In a drone a radio module that takes 6 W in flight and 2 W on stand-by, 22 mm square and set at 45° to the axes, presses a soft thermal pad up against this part, which lies under a plate with hexagonal air vents 10.5 mm across, one in the middle and six on a 12.5 mm radius at 30°, 90° and so on. Measured from the module's centre, four threaded inserts of 3.2 mm stand 0.8 mm out of the plate at x ±25 and y ±21.5, spacers of 4.35 mm push up round them, and two locating pins of 1.9 mm rise at x ±31. Posts leave room to y ±32; the craft is built 2,000 times a year and also waits on the ground in 35 °C air.

Heat has to spread sideways from a 22 mm square and leave through the vents, so a flat aluminium sheet is enough in flight: about 24 cm² of it lie bare to the air, and at some 50 W/m²K the 6 W warm it by about 50 K, to 85 °C in 35 °C air. It is laser-cut from 5052 and weighs about 6 g.

On the ground the sheet alone is not enough. Still air takes only about 10 W/m²K, so even the 2 W of stand-by would in time warm it by some 83 K, to nearly 120 °C, less whatever the plate draws off. So the module's designer is asked for a temperature cut-out that switches it off at its maker's limit, on the ground only, because in flight the craft needs its radio. The sheet stays the same for it.

The sheet is 1 mm thick. That is more than the 0.8 mm by which the inserts stand out, so the spacers clamp the sheet to the plate and do not meet the inserts. Holes of 3.4 mm fit round the inserts and still leave a ring for the 4.35 mm spacers. Two 2 mm holes take the pins.

Four vents of 5 mm sit 15 mm from the centre, at 30° to the x axis and its mirror images. There they open fully into the plate's hexagons and miss the module's edge by 1 mm, so air can pass without cutting into the contact area.

The outline is 67 mm wide with slanted sides, and has a small tab on one side only, which ends at y 31 mm.

The model, in CadQuery:

```python
"""Heat sink."""

import math
import cadquery as cq

SIDES = (1, -1)
STACK_SCREWS = [(25, 0), (0, 21.5), (-25, 0), (0, -21.5)]
INSERT_D = 3.2
SINK_T = 1
CARRIER_PIN_X = 31
CARRIER_PIN_D = 2
SINK_VENT_R = 15
SINK_VENT_D = 5


def both_sides(half):
    return half + [(-x, y) for x, y in reversed(half)]


QUARTERS = [(a, b) for a in SIDES for b in SIDES]
CARRIER_PINS = [(s * CARRIER_PIN_X, 0) for s in SIDES]

# The sheet's outline: an eight-sided plate with a tab on its +y edge
rim = both_sides([(9, 26.5), (CARRIER_PIN_X + 2.5, 2), (CARRIER_PIN_X + 2.5, -2), (9, -26.5)])
plate = cq.Workplane("XY").polyline(rim).close().extrude(SINK_T).edges("|Z").fillet(2)
tab = (
    cq.Workplane("XY")
    .center(0, 31 / 2)
    .rect(2 * 2.2, 31)
    .extrude(SINK_T)
    .edges("|Z and >Y")
    .fillet(1.5)
)
sink = (
    plate.union(tab)
    .edges("|Z")
    .edges(cq.selectors.BoxSelector((-3, 26, -1), (3, 27, SINK_T + 1)))
    .fillet(1)
)

# Holes for the inserts, for the locating pins, and vents beside the radio module
vents = [
    (sx * SINK_VENT_R * math.cos(math.radians(30)), sy * SINK_VENT_R * math.sin(math.radians(30)))
    for sx, sy in QUARTERS
]
sink = (
    sink.faces(">Z")
    .workplane(origin=(0, 0, 0))
    .pushPoints(STACK_SCREWS)
    .hole(INSERT_D + 0.2)
    .pushPoints(CARRIER_PINS)
    .hole(CARRIER_PIN_D)
    .pushPoints(vents)
    .hole(SINK_VENT_D)
)

result = sink
```
